This label names the column kept inside a clear storage tube of 23 mm outside diameter. It should show from most sides as the tube lies in a drawer, yet leave at least a third of the circumference clear so that the column can be seen. From one end of the 205 mm tube, a warning label ends at 81 mm, and a lid covers the last 15.5 mm at the far end. The text block is 40 mm round the tube by 15 mm along it, and 5,000 are used a year.

Two demands pull against each other: show from most sides, and leave a window. A wrap of 220° covers more than half the tube and leaves 140° clear, just over the third that is asked. On the 11.5 mm radius it is 44 mm long, enough for the 40 mm text block. It stops short of a full turn, so there is no lap to line up.

Along the tube it is 19 mm wide, placed from 100 to 119 mm, clear of the warning label and the lid. It is a plain rectangle of 0.1 mm adhesive polyester film, die-cut flat and laid round the tube by hand.

CAD program (build123d, mm):

```python
"""Name label, as laid round the tube's axis, Z. z = 0 is the label's edge that lies 100 mm along the tube."""

from build123d import *

FILM_T = 0.1
STORE_D = 23
NAME_L = 19
NAME_ANGLE = 220
length = NAME_L
angle = NAME_ANGLE

with BuildPart() as film:
    with BuildSketch(Plane.XZ.rotated((0, 0, -angle / 2))):
        with Locations((STORE_D / 2, 0)):
            Rectangle(FILM_T, length, align=(Align.MIN, Align.MIN))
    revolve(axis=Axis.Z, revolution_arc=angle)

result = film.part
```
